The two sides of a narrow chain conveyor must stay parallel and a fixed distance apart. This part ties them and anchors what is bolted on outside.

- The side plates are 3.04 mm stainless, with inner faces 93.92 mm apart and 9 mm holes in line.
- M8 threads enter from both sides and reach up to 13 mm past the plate's inner face. Some belong to knobs, others to 16 mm guide rods that shoulder against the plate's outer face.
- A pair of rods carries about 12 kg, hung up to 85 mm outside the plate.
- The chain runs above and below, at least 54 mm from the conveyor's middle height. The part's axis is 5 or 20 mm above that height.
- Wiped down daily.
- Five per machine, 300 a year.

Length is the one dimension that matters: 93.92 mm, faced at both ends so that the sides stand parallel. The rest follows from the rods. They shoulder against the plate with a 16 mm face, so I use 16 mm bar. The plate is then clamped between equal faces and does not dish.

The hung load gives each rod about 120 x 0.085 / 2 = 5.1 N m. On a 16 mm face the joint stays closed with 4 x 5.1 / 0.008 = 2.6 kN of preload, which an M8 thread holds easily.

Each end has an M8 thread 20 mm deep, for screws that reach in 13 mm. That is long enough for aluminium. I turn it from 6061 bar, with the ends chamfered by 0.5 mm. At this diameter it stays well clear of both chain runs.

The part in OpenSCAD (millimetres):

```openscad
/* Outfeed spacer. */

$fn = 96;

PLATE = 3.04;
PITCH = 1.25;  // M8
SIDES = [-1, 1];
SPACER = 16;
END_THREAD = 20;
OUTFEED_HALF = 50;
eps = 0.01;

// A hole that runs down from the origin.
module hole(d, depth) {
    translate([0, 0, -depth])
        cylinder(d = d, h = depth + eps);
}

// Tapped hole, drilled three pitches deeper than the thread.
module blind_thread(d, depth, pitch) {
    hole(d, depth);
    hole(round((d - pitch) * 10) / 10, depth + 3 * pitch);
}

// A round bar, centred on z, with an M8 thread in each end; the profile gives its upper half.
module tapped_bar(profile, length) {
    lower = [for (i = [len(profile) - 1 : -1 : 0]) [profile[i][0], -profile[i][1]]];
    difference() {
        rotate_extrude()
            polygon(concat([[0, -length / 2]], lower, profile, [[0, length / 2]]));
        for (side = SIDES)
            rotate([side > 0 ? 0 : 180, 0, 0])
                translate([0, 0, length / 2])
                    blind_thread(8, END_THREAD, PITCH);
    }
}

module spacer(length) {
    tapped_bar([[SPACER / 2, length / 2 - 0.5], [SPACER / 2 - 0.5, length / 2]], length);
}

spacer(2 * (OUTFEED_HALF - PLATE));
```
